This shaft carries a track sprocket and brings it the reducer's torque. Places count along its axis from the middle of the hull.

- Reducer: hollow output with involute spline JIS D 2001, 55 x 20 x 2.5, from 247 to 316 mm; its floor is at 245.
- Inner bearing: 22211, 55 x 100 x 25, at 327 to 352. It goes on from the reducer's side.
- Lip seal: 65 x 85 x 10, at 360 to 370.
- Sprocket hub: 373 to 455, same spline. The sprocket's middle is at 429.5.
- End bearing: 22208-2RS, 40 x 80 x 28, at 464 to 492. A closed cup's floor follows at 499.

Peak torque is 3,400 N m. The sprocket's radial load is up to 48 kN, from track pull and a ramp together. The hub must come off outward while the shaft stays in. 120 a year.

Everything has to slide on from one end or the other, so the diameters step down from a 65 mm collar in the middle. The collar carries the seal's lip, and bearing and hub stop against its two sides.

The splines are topped to 54.5 mm, which lets the 55 mm bearing pass over the inner one. The end seat is 40 mm, so the hub comes off outward once the end bearing is drawn.

Both splines are hobbed, and the hob runs out in necks of 47.5 mm. The outer neck is the weakest place under torque. There 3,400 N m gives 162 MPa of shear and the radial load about 91 MPa of bending, together some 295 MPa. Tempered 42CrMo4 yields at about 650.

These are stresses without a notch. With only a tool's radius of 0.4 mm where the outer neck meets the collar, the shear peaks there at about 2.5 times 162, some 400 MPa, while the steel yields in shear at 375; repeated peaks can start a crack. So the corners at 373 and at 320 mm have a radius of 2.5 mm, which brings the peak down to about 275 MPa. The hub's bore has a 2.5 mm chamfer at that end and clears it.

The shaft is turned from tempered bar, and the seats for bearings and seal are ground. Circlip grooves hold both bearings and the hub. An M12 thread in the outer end serves to draw the end bearing on.

CAD program (CadQuery, mm):

```python
"""Sprocket shaft."""

import math
import cadquery as cq

SIDES = (-1, 1)  # the two flanks of a spline tooth
TIGHT = 0.03
COARSE = {2.5: 0.45, 3: 0.5, 4: 0.7, 5: 0.8, 6: 1, 8: 1.25, 10: 1.5, 12: 1.75, 20: 2.5}
TAP_DRILL = {2.5: 2.05, 3: 2.5, 4: 3.3, 5: 4.2, 6: 5, 8: 6.8, 10: 8.5, 12: 10.2, 20: 17.5}
DRIVE_BEARING, TIP_BEARING, DRIVE_SEAL = (55, 100, 25), (40, 80, 28), (65, 85, 10)
SHAFT_X, SHAFT_STEP_X, DRIVE_BEARING_X, HUB_X, TIP_BEARING_X, SHAFT_END_X = 248, 320, 327, 373, 464, 497.5
SPLINE_D, SPLINE_MODULE, SPLINE_TEETH, SPLINE_ANGLE, SPLINE_SHIFT, SPLINE_PLAY = 55, 2.5, 20, 20, 0.8, 0.06  # involute spline JIS D 2001, 55 x 20 x 2.5, at the reducer and at the hub
NECK_D, NECK_L = 47.5, (20, 23)  # the hob runs out in the necks
NECK_FILLET = 2.5  # where they meet the bearing's seat and the collar; a sharp corner would yield at peak torque
HUB_L = 82
CIRCLIPS = {16: (15.2, 1, 2.2), 40: (37.5, 1.75, 4.4), 55: (52, 2, 5.4), 100: (103.5, 3, -8.4)}  # DIN 471, 472: groove, thickness, width
GROOVE_PLAY = 0.15


def outline(points):
    """The corners of a half section from (diameter, z) or (diameter, z, chamfer), as (radius, z)."""
    corners = [cq.Vector(p[0] / 2, p[1]) for p in points]
    out = []
    for k, (p, here) in enumerate(zip(points, corners)):
        beside = (corners[k - 1], corners[(k + 1) % len(corners)])
        out += [here + (other - here).normalized() * p[2] for other in beside] if len(p) > 2 else [here]
    return [(v.x, v.y) for v in out]


def drilled_depth(d, thread):
    return thread + 2 * COARSE[d]


def circlip_groove(d, low, seat=None):
    """The corners of a circlip's groove, upward from low; seat is the true diameter beside it."""
    groove, t, _ = CIRCLIPS[d]
    return [(seat or d, low), (groove, low), (groove, low + t + GROOVE_PLAY), (seat or d, low + t + GROOVE_PLAY)]


SPLINE_PITCH_D = SPLINE_MODULE * SPLINE_TEETH
SPLINE_TIP = SPLINE_D - 0.2 * SPLINE_MODULE
SPLINE_ROOT = SPLINE_PITCH_D + 2 * SPLINE_MODULE * (SPLINE_SHIFT - 1.25)  # a gear hob cuts deeper than the standard's 49


def spline_flanks(root, tip, play):
    """Three points of each involute flank, counter-clockwise round the shaft."""
    angle = math.radians(SPLINE_ANGLE)
    thickness = SPLINE_MODULE * (math.pi / 2 + 2 * SPLINE_SHIFT * math.tan(angle)) - play
    flanks = []
    for n in range(SPLINE_TEETH):
        for k in SIDES:
            flank = []
            for d in (root, (root + tip) / 2, tip)[::-k]:
                here = math.acos(SPLINE_PITCH_D * math.cos(angle) / d)
                turn = 2 * math.pi * n / SPLINE_TEETH + k * (thickness / SPLINE_PITCH_D + math.tan(angle) - angle - math.tan(here) + here)
                flank.append((d / 2 * math.cos(turn), d / 2 * math.sin(turn)))
            flanks.append(flank)
    return flanks


def spline_cutter(low, high):
    """The ring from low to high that leaves the spline's teeth standing."""
    flanks = spline_flanks(SPLINE_ROOT, SPLINE_D, SPLINE_PLAY)
    cutter = cq.Workplane("XY", origin=(0, 0, low)).circle(SPLINE_D / 2 + 1).moveTo(*flanks[0][0])
    for flank, following in zip(flanks, flanks[1:] + flanks[:1]):
        cutter = cutter.threePointArc(flank[1], flank[2]).radiusArc(following[0], -math.hypot(*flank[-1]))
    return cutter.close().extrude(high - low)


SHAFT_CLIPS = [(55, DRIVE_BEARING_X - CIRCLIPS[55][1] - GROOVE_PLAY), (55, HUB_X + HUB_L), (40, TIP_BEARING_X + TIP_BEARING[2])]
SPLINES, SHAFT_THREAD = [(SHAFT_X, SHAFT_STEP_X - NECK_L[0]), (HUB_X + NECK_L[1], TIP_BEARING_X)], 20  # a screw in the shaft's end draws the bearing on
DRIVE_SEAT, TIP_SEAT, SHAFT_COLLAR = DRIVE_BEARING[0] + TIGHT, TIP_BEARING[0] + TIGHT, DRIVE_BEARING_X + DRIVE_BEARING[2]
SHAFT_SECTION = [(0, SHAFT_X), (SPLINE_TIP, SHAFT_X, 2), (SPLINE_TIP, SPLINES[0][1], 0.75), (NECK_D, SPLINES[0][1]), (NECK_D, SHAFT_STEP_X), (DRIVE_SEAT, SHAFT_STEP_X, 1), *circlip_groove(*SHAFT_CLIPS[0], DRIVE_SEAT),
                 (DRIVE_SEAT, SHAFT_COLLAR), (DRIVE_SEAL[0], SHAFT_COLLAR, 1.5), (DRIVE_SEAL[0], HUB_X, 1), (NECK_D, HUB_X), (NECK_D, SPLINES[1][0]), (SPLINE_TIP, SPLINES[1][0]),
                 *circlip_groove(*SHAFT_CLIPS[1], SPLINE_TIP), (SPLINE_TIP, TIP_BEARING_X, 3), (TIP_SEAT, TIP_BEARING_X), *circlip_groove(*SHAFT_CLIPS[2], TIP_SEAT), (TIP_SEAT, SHAFT_END_X, 1), (0, SHAFT_END_X)]

shaft = (
    cq.Workplane("XZ")
    .polyline(outline(SHAFT_SECTION))
    .close()
    .revolve(360, (0, 0), (0, 1))
    .edges("%CIRCLE")
    .filter(lambda e: abs(e.radius() - NECK_D / 2) < 0.01 and SHAFT_STEP_X - 1 < e.Center().z < HUB_X + 1)
    .fillet(NECK_FILLET)
)
for low, high in SPLINES:
    shaft = shaft.cut(spline_cutter(low, high))

# a blind thread with the drilled hole under it
shaft = shaft.faces(">Z").workplane().hole(TAP_DRILL[12], drilled_depth(12, SHAFT_THREAD))
shaft = shaft.faces(">Z").workplane().hole(12, SHAFT_THREAD)

result = shaft
```
